The lower edge of a robot's round plastic shell needs fixed points on the base plate. This part is one such point. Six go into each robot, 6,000 a year.

Datum: the axis of the plate's screw hole, at the plate's top face.
- The plate is 5 mm thick. It takes a countersunk M5 × 12 screw from below, and has a 3 mm pin standing 5 mm proud, 9 mm inboard of the screw.
- The shell bears on a vertical face 6 mm in front of the datum. Its M4 × 12 screw comes in level, 19 mm up, directly in front of the datum, through 3 mm of plastic.
- The shell's wall curves past 11 mm outboard of the datum.
- A 90 N knock on the shell may land on one point, in any level direction.
- Indoors, with occasional disinfectant drips.

The part has to turn a vertical screw into a level one and must not twist. A plain block does that: 20 × 12 mm aluminium flat bar, sawn 28 mm long, then drilled and tapped in a jig. No milling is needed.

The M5 thread is 10 mm deep from below. Its drill point ends near 13 mm, and the M4 cross hole starts at 17, so 4 mm of metal stays between them. The cross hole is tapped right through the 12 mm, and the shell's screw uses 9 of it.

A 3.1 mm hole, 6 mm deep, drops over the pin and stops the block turning as the screw is tightened. The block reaches 14 mm inboard to hold that hole, but only 6 mm outboard; 14 mm on both sides would hit the shell's wall.

A 90 N knock at 19 mm gives 1.7 N m. Over the 6 mm to the edge, the M5 screw sees 285 N, which is little for it.

The part in CadQuery (millimetres):

```python
"""Shell lug."""

import cadquery as cq

PITCH = {3: 0.5, 4: 0.7, 5: 0.8, 6: 1.0}
RUN_OUT = 2  # pitches of core hole under a blind thread
DOWEL_HOLE = 3.1
DOWEL_DEEP = 6
LUG_UP = 19
LUG, LUG_THREAD, LUG_OFF, LUG_DOWEL = (20, 12, 28), 10, -4, -9  # its middle and its dowel lie inboard of its screws


def turned(profile):
    """A solid of revolution about z from (radius, z) points."""
    return cq.Workplane("XZ").polyline(profile).close().revolve(360, (0, 0), (0, 1))


def tapped(d, depth):
    """A blind tapped hole down from z = 0: thread at its major diameter, core hole and drill point."""
    core, deep = (d - PITCH[d]) / 2, depth + RUN_OUT * PITCH[d]
    return turned([(0, 0), (d / 2 + 0.3, 0), (d / 2, -0.3), (d / 2, -depth), (core, -depth), (core, -deep), (0, -deep - 0.6 * core)])


def drilled(d, depth):
    """A blind hole down from z = 0, with its drill point."""
    return turned([(0, 0), (d / 2, 0), (d / 2, -depth), (0, -depth - 0.3 * d)])


result = (
    cq.Workplane("XY")
    .center(LUG_OFF, 0)
    .box(*LUG, centered=(True, True, False))
    .cut(tapped(5, LUG_THREAD).rotate((0, 0, 0), (1, 0, 0), 180))
    .cut(drilled(DOWEL_HOLE, DOWEL_DEEP).rotate((0, 0, 0), (1, 0, 0), 180).translate((LUG_DOWEL, 0, 0)))
    .copyWorkplane(cq.Workplane("XZ", origin=(0, -LUG[1] / 2, LUG_UP)))
    .hole(4, LUG[1])
)
```
